On top of a steering gearbox, an encoder reads the angle of the shaft that passes through. It needs a flat base there, and so does its rain hood. Positions are from the shaft's axis.

- Gearbox top: flat from x = -71 to 50 and y = -50 to 50 mm. Its 30 mm hollow shaft stands 2.5 mm proud and turns.
- The gearbox's four M6 screws come from above at x = -57 and 32, y = ±32 mm. Their heads bear on this part.
- Encoder: two M3 screws at y = ±27 mm.
- Hood: 88 mm square, held by two M4 screws at x = ±33 mm. Its sealing cord runs on an 82 mm square and needs an unbroken surface.
- Outdoors; eight a year. The encoder must come off without loosening the gearbox.

Everything here lies in one plane, so the part is a laser-cut plate of 6061-T6 with its threads drilled and tapped afterwards.

At 5 mm it is thicker than the 2.5 mm by which the hollow shaft stands proud, so the encoder stays clear of it, and the M4 threads get more than one diameter of depth. The central hole is 32 mm, 1 mm clear of the turning shaft all round.

The outline is 108 x 88 mm, from x = -64 to 44. It matches the hood on three sides and reaches out on the fourth to support the two outer M6 heads. The sealing line stays free of holes.

The encoder and hood have their own tapped holes, M3 and M4, while the gearbox screws pass through 6.6 mm clearance holes. Either can be removed with the gearbox still clamped.

The model, in build123d:

```python
"""Encoder plate."""

from collections import namedtuple
from build123d import *

UP = (0, 0, 1)
DOWN = (0, 0, -1)
SIDES = (-1, 1)
STAND = (Align.CENTER, Align.CENTER, Align.MIN)
PITCH = {3: 0.5, 4: 0.7, 5: 0.8, 6: 1, 8: 1.25, 10: 1.5, 12: 1.75, 16: 1.5}  # M16 is fine
TAP_DRILL = {3: 2.5, 4: 3.3, 5: 4.2, 6: 5, 8: 6.8, 10: 8.5, 12: 10.2, 16: 14.5}
CLEAR = {3: 3.4, 4: 4.5, 5: 5.5, 6: 6.6, 8: 9, 10: 11}
Bore = namedtuple("Bore", "at into d depth kind sink")


def drilled(spots, into, d, depth, sink=0):
    return [Bore(at, into, d, depth, "drilled", sink) for at in spots]


def tapped(spots, into, d, depth, blind=False):
    return [Bore(at, into, d, depth, "blind" if blind else "tapped", 0) for at in spots]


def drill_depth(hole):
    """A blind thread is drilled three pitches deeper than it is tapped."""
    return hole.depth + 3 * PITCH[hole.d] if hole.kind == "blind" else hole.depth


def at_height(spots, z):
    return [(x, y, z) for x, y in spots]


LEG_W = 136
SIDE_T = 4
BLOCK_W = LEG_W - 2 * SIDE_T
GEARBOX_SCREW, GEARBOX_SCREWS = 6, [(x, s * 32) for x in (-57, 32) for s in SIDES]
PLATE_LEFT, PLATE_HALF, PLATE_CORNER = BLOCK_W / 2, 44, 6  # reach to -x, reach to the other three sides, corner radius
HOLLOW_SHAFT = 30
ENCODER_PLATE_T = 5
ENCODER_HOLE = HOLLOW_SHAFT + 2
ENCODER_EARS = [(0, -27), (0, 27)]
HOOD_SCREWS = [(-33, 0), (33, 0)]
ENCODER_PLATE_HOLES = (tapped(at_height(ENCODER_EARS, ENCODER_PLATE_T), DOWN, 3, ENCODER_PLATE_T)
                       + tapped(at_height(HOOD_SCREWS, ENCODER_PLATE_T), DOWN, 4, ENCODER_PLATE_T))


def facing(at, way, along=None):
    """A place whose z points that way, and whose x lies along the other."""
    return Plane(at, x_dir=along, z_dir=way).location


def drill(holes):
    for hole in holes:
        with Locations(facing(hole.at, hole.into)):
            Cylinder(hole.d / 2, hole.depth, align=STAND, mode=Mode.SUBTRACT)
            if hole.kind == "blind":
                Cylinder(TAP_DRILL[hole.d] / 2, drill_depth(hole), align=STAND, mode=Mode.SUBTRACT)
            if hole.sink:
                Cone(hole.sink / 2, hole.d / 2, (hole.sink - hole.d) / 2, align=STAND, mode=Mode.SUBTRACT)


def slab(size, corner, at=(0, 0, 0), mode=Mode.ADD):
    with BuildSketch(Plane(at)) as plan:
        RectangleRounded(size[0], size[1], corner)
    extrude(plan.sketch, amount=size[2], mode=mode)


def gearbox_plan(thickness):
    slab((PLATE_LEFT + PLATE_HALF, 2 * PLATE_HALF, thickness), PLATE_CORNER, ((PLATE_HALF - PLATE_LEFT) / 2, 0, 0))


with BuildPart() as plate:
    gearbox_plan(ENCODER_PLATE_T)
    drill(drilled([(0, 0, 0)], UP, ENCODER_HOLE, ENCODER_PLATE_T) + drilled(at_height(GEARBOX_SCREWS, 0), UP, CLEAR[GEARBOX_SCREW], ENCODER_PLATE_T))
    drill(ENCODER_PLATE_HOLES)

result = plate.part
```
